On the opening side of a small cupboard door, 463 mm wide and 441 mm high, an upright frame member carries the knob and the plate that meets a magnet. The top and bottom members are oak, 38 mm wide and 20 mm thick, and meet it at 45 degrees. A 6 mm panel lies 5 mm behind the door's face, with its edge 32.5 mm from the door's outer edge. The magnet's plate is screwed to the back, 10 mm from the outer edge, at 50 and 70 mm above mid height. The knob has a 17 mm foot and an M4 screw from behind. The knob may be pushed down with 150 N, and the magnet holds with 20 N. One door per cabinet makes 600 a year.

The neighbours give the 38 × 20 mm section and the mitres, so the work lies in fitting everything into it. The member is oak, 441 mm long, with its outer front edge eased to 1.5 mm.

A groove 6 mm deep and 6.4 mm wide holds the panel. Each mitre has a slot for a small biscuit, centred 18 mm from the outer edge; it ends just short of the groove, so the two cuts do not meet. The knob's 4.5 mm hole goes through at mid height and mid width, with room all round for the knob's foot and a washer behind. Two 2.1 mm pilots for the magnet's plate are 15 mm deep and leave 5 mm of wood at the visible face.

CAD program (CadQuery, mm):

```python
"""Knob stile, lying along x: +x is up, x = 0 is mid height, the outer edge is on y = 0 and the door's face on z = 0."""

import cadquery as cq
import math

DOOR_OPENING = 446
GAP, EASE = 2.5, 1.5  # gap all round the door, edge radius
FRONT_T = 20
THIN_T = 6
GROOVE_D = 6
PANEL_GROOVE = THIN_T + 0.4  # takes plywood at its thickest
PLAY = 0.5
DOOR_H = DOOR_OPENING - 2 * GAP
FRAME_W, RECESS = 38, 5
CATCH_Z = 60
STRIKE_EDGE = 10
STRIKE_SCREWS = (-10, 10)
SMALL_BISCUIT = (30, 13, 50)
BISCUIT_T = 4
FRAME_BISCUIT = 18
PILOT = {2: 1.5, 3: 2.1, 3.5: 2.5, 4: 2.8}  # drills by screw size
CLEAR = {3: 3.4, 3.5: 4, 4: 4.5, 5: 5.5}
PILOT_L = 15
LEFT, RIGHT = HANDS = (-1, 1)


def bore(points, d, depth):
    """Holes that go in from the back of the frame."""
    return (
        cq.Workplane("XY", origin=(0, 0, -FRONT_T))
        .pushPoints(points)
        .circle(d / 2)
        .extrude(depth)
    )


def slot_centre(biscuit):
    """How far outside the joint's face the biscuit cutter's axis stays."""
    return biscuit[2] / 2 - biscuit[1] / 2 - PLAY


def biscuit_slots(length, biscuit):
    out = slot_centre(biscuit) * math.sqrt(0.5)
    x, y = length / 2 - FRAME_BISCUIT + out, FRAME_BISCUIT + out
    return (
        cq.Workplane("XY", origin=(0, 0, -FRONT_T / 2 - BISCUIT_T / 2))
        .pushPoints([(s * x, y) for s in HANDS])
        .circle(biscuit[2] / 2)
        .extrude(BISCUIT_T)
    )


def frame_member(length):
    groove = cq.Workplane("XY").box(length, GROOVE_D, PANEL_GROOVE, centered=(True, False, False))
    mitred = (
        cq.Workplane("XY")
        .polyline([
            (-length / 2, 0),
            (length / 2, 0),
            (length / 2 - FRAME_W, FRAME_W),
            (-length / 2 + FRAME_W, FRAME_W),
        ])
        .close()
        .extrude(-FRONT_T)
    )
    return (
        cq.Workplane("XY")
        .box(length, FRAME_W, FRONT_T, centered=(True, False, False))
        .translate((0, 0, -FRONT_T))
        .edges("|X and <Y and >Z")
        .fillet(EASE)
        .cut(groove.translate((0, FRAME_W - GROOVE_D, -RECESS - PANEL_GROOVE)))
        .intersect(mitred)
        .cut(biscuit_slots(length, SMALL_BISCUIT))
    )


result = (
    frame_member(DOOR_H)
    .cut(bore([(0, FRAME_W / 2)], CLEAR[4], FRONT_T))
    .cut(bore([(CATCH_Z + x, STRIKE_EDGE) for x in STRIKE_SCREWS], PILOT[3], PILOT_L))
)
```
